In hand pliers that clamp brake line between two jaws and wrap it round either, this lever carries the jaw for the gentler bends; 20,000 a year. From the pivot axis and the face where the levers turn, tubes of 4.75 and 6.35 mm cross square to it 31.8 and 24 mm ahead, half in each jaw; a 7.9 mm rivet shank passes through, its 14.5 mm head 7.15 mm off the face; a rubbery handle's socket, centred on that plane, starts 93.5 mm behind and 23.5 mm toward the other jaw's side, and runs outward at 4.5 degrees for 93 mm, narrowing from 9.0 by 6.3 to 5.8 by 4.6 mm. The hand squeezes with 250 N and pushes sideways with 100 N, 145 mm back; the handle must hold against 300 N, and bends stay under three diameters' radius and 30% stretch.

The jaw must be over three times as thick as the shank, so the lever is one forging, in 42CrMo4, hardened after milling.

The groove floors give centre-line radii of 12 and 14.5 mm: 2.5 and 2.3 diameters, with 20 and 22% stretch. Each groove is 0.05 mm shallower than half its tube, so the shut jaws pinch it. The lips are rounded to spare the tube.

The 7 mm thick shank narrows as the moment falls. Where it is 12 mm wide, 45 mm behind the pivot, it sees 250 × 100/150 mm³ = 167 MPa from the squeeze and 100 × 100/90 mm³ = 111 MPa from the sideways push. Together that is at most 278 MPa, at the edges; the steel, hardened and tempered, yields at 750 MPa or more. It is cranked by 4 mm to bring the tang on to the turning plane.

An 8 mm bore leaves 0.1 mm of play on the shank. A spot face 7 mm from the lap face leaves 0.15 mm under the head, and the 18 mm lap face steadies the lever against the sideways push.

The tang is 0.3 mm a side larger than the socket, with six barbs, steep toward the jaws, to resist the pull.

The part in CadQuery (millimetres):

```python
"""Saddle lever."""

from math import radians, sin, tan
import cadquery as cq

DRAFT, EDGE_R = 5, 1.5
THICK = 7
PAD_D, PAD_H, PAD_SLOPE = 18, 0.5, 7  # raised lap face, wide to take the working twist
MID, BOSS = PAD_H + THICK / 2, PAD_H + THICK
BACK = -16.2
NECK = [(-20.5, BACK, 2.5), (-11, BACK, 14), (2.5, -11.3, 15), (26, 12.6, 34), (55, 15.2, 0), (55, 26.7, 0),
        (10.5, 25, 42), (-11, 5.8, 10), (-11, 0, 1), (-17.5, 0, 2.5), (-20.5, -5.5, 2.5)]
NECK_END = 45  # from here the shank is cranked onto the lap plane
HANDLE_AT, HANDLE_ANGLE = (93.5, 23.5, 0), 4.5
HANDLE = cq.Location(HANDLE_AT, (0, 0, 1), HANDLE_ANGLE)
TANG_FROM, TANG_TO = -5, 93  # from the grip's mouth
TANG_ROOT, TANG_END = (9.8, THICK), (6.4, 5.2)  # width and thickness
BARBS, BARB_H, BARB_BACK, BARB_RAMP = (45, 60, 75), 0.7, 0.3, 6  # on both faces of the tang, they bite into the grip
CREST = 0.3  # milled off each ridge
GROOVES = [(-31.8, 4.75, 5), (-24, 6.35, 6.5)]  # place, tube and width: brake tube of 3/16 and 1/4 inch
PINCH = 0.1  # the shut grooves are so much lower than their tube
SADDLE_R = (12, 14.5)
FLANK = 1  # the grooves grow shallower round the nose, to this depth on the faces
SADDLE_LAND = 11.3  # half the wide jaw's thickness behind its ridges
TIP, RIDGE_END, HEEL = -38, -20, -8
LIP_R, RIM_R = 1.15, 1  # the grooves' lips and exits spare the tube's coating
RAMP_ANGLE, RAMP_R = 35, 3  # from the last ridge down to the jaw's root
JAW_BACK = BACK - MID * tan(radians(DRAFT))
JAW = [(-36.5, 2, 0), (TIP, -12, 2.5), (-23, JAW_BACK, 6), (HEEL, JAW_BACK, 4), (-17.5, 2, 0)]
SEAT_D, SEAT = 15.5, BOSS - 0.5  # spot face under the head, and its height over the lap face
PIVOT_D = 8
MOUTH = 0.3


def outline(path, corners):
    """A flat, closed outline with rounded corners, drawn on the workplane."""
    points = [cq.Vector(x, y, 0) for x, y, _ in corners]
    for i, (point, (_, _, r)) in enumerate(zip(points, corners)):
        back = (points[i - 1] - point).normalized()
        ahead = (points[(i + 1) % len(points)] - point).normalized()
        half = back.getAngle(ahead) / 2
        start, end = point + back * (r / tan(half)), point + ahead * (r / tan(half))
        path = path.lineTo(start.x, start.y) if i else path.moveTo(start.x, start.y)
        if r:
            middle = point + (back + ahead).normalized() * (r / sin(half) - r)
            path = path.threePointArc((middle.x, middle.y), (end.x, end.y))
    return path.close()


def tang_section(x, barb=0):
    """The drafted, round-edged section at x along the tang."""
    share = (x - TANG_FROM) / (TANG_TO - TANG_FROM)
    w, h = ((a + (b - a) * share) / 2 for a, b in zip(TANG_ROOT, TANG_END))
    h += barb
    top, r = w - h * tan(radians(DRAFT)), EDGE_R
    corners = [(w, 0, 0), (top, h, r), (-top, h, r), (-w, 0, 0), (-top, -h, r), (top, -h, r)]
    return outline(cq.Workplane("YZ", origin=(x, 0, 0)), corners).val().moved(HANDLE)


def handle():
    """Boss, neck, shank and barbed tang."""
    barbs = [row for x in BARBS for row in ((x - BARB_BACK, 0), (x, BARB_H), (x + BARB_RAMP, 0))]  # steep toward the jaws
    tang = [tang_section(x, barb) for x, barb in [(TANG_FROM, 0), *barbs, (TANG_TO, 0)]]
    neck = (
        outline(cq.Workplane("XY", origin=(0, 0, MID)), NECK)
        .extrude(THICK / 2, taper=DRAFT)
        .faces(">Z").edges("not >X").fillet(EDGE_R)
        .mirror("XY", (0, 0, MID), union=True)
        .cut(cq.Workplane("YZ", origin=(NECK_END, 0, 0)).rect(100, 100).extrude(20))
    )
    root = neck.faces(">X").val().outerWire()
    return neck.union(cq.Solid.makeLoft([root, *tang], True))


def ridges(bends):
    """Half the jaw's thickness at the tip's ridge, and at the other two."""
    return [bend - tube / 2 + FLANK for bend, (_, tube, _) in zip(bends, GROOVES)]


def jaw_edges(part, count):
    """The edges above the parting plane that border so many of a jaw's drafted walls."""
    walls = part.faces().filter(
        lambda face: abs(face.normalAt().normalized().z - sin(radians(DRAFT))) < 0.001
    ).vals()
    borders = [edge for wall in walls for edge in wall.Edges()]
    return part.edges().filter(
        lambda edge: edge.Center().z > 0.01 and sum(edge.isSame(other) for other in borders) == count
    )


def jaw(bends, land):
    """A D-shaped jaw as forged: three ridges and two grooves run round its nose and out over both faces."""
    top = max(ridges(bends))
    foot = RIDGE_END + (top - land) / tan(radians(RAMP_ANGLE))
    plan = outline(cq.Workplane("XY"), JAW).extrude(top + 1, taper=DRAFT)

    part = cq.Workplane("XY")
    for start, ridge in zip((TIP - 1, GROOVES[0][0]), ridges(bends)):
        centre = CREST - ridge
        part = part.union(
            cq.Workplane("YZ", origin=(start, 0, 0))
            .moveTo(centre + BACK, -ridge)
            .lineTo(centre, -ridge)
            .threePointArc((centre + ridge, 0), (centre, ridge))
            .lineTo(centre + BACK, ridge)
            .close()
            .extrude(-start)
        )
    part = part.intersect(cq.Workplane("XY").box(100, 100, 50, centered=(True, True, False)))

    for (x, tube, width), bend in zip(GROOVES, bends):
        place = cq.Location(cq.Plane((x, PINCH / 2 - bend, 0), (0, 1, 0), (1, 0, 0)))
        part = part.cut(cq.Solid.makeTorus(bend + (width - tube) / 2, width / 2).moved(place))

    ramp = [(foot, land, RAMP_R), (0, land, 0), (0, 2 * top - land, 0), (2 * RIDGE_END - foot, 2 * top - land, 0)]
    part = part.cut(outline(cq.Workplane("XZ"), ramp).extrude(-2 * BACK, both=True))
    part = part.intersect(plan)

    part = jaw_edges(part, 0).fillet(LIP_R)
    part = jaw_edges(part, 1).fillet(RIM_R)
    return part.mirror("XY", union=True)


pad = cq.Solid.makeCone(PAD_D / 2, PAD_D / 2 + MID * tan(radians(PAD_SLOPE)), MID)

# pivot hole with its mouths, and the spot face
pivot = (
    cq.Workplane("XZ")
    .polyline([
        (0, 0), (PIVOT_D / 2 + MOUTH, 0), (PIVOT_D / 2, MOUTH),
        (PIVOT_D / 2, SEAT - MOUTH), (PIVOT_D / 2 + MOUTH, SEAT),
        (SEAT_D / 2, SEAT), (SEAT_D / 2, BOSS), (0, BOSS),
    ])
    .close()
    .revolve(360, (0, 0, 0), (0, 1, 0))
)

result = (
    jaw(SADDLE_R, SADDLE_LAND)
    .cut(cq.Workplane("XZ").rect(200, 200).extrude(-50))
    .union(handle())
    .union(pad)
    .cut(pivot)
)
```
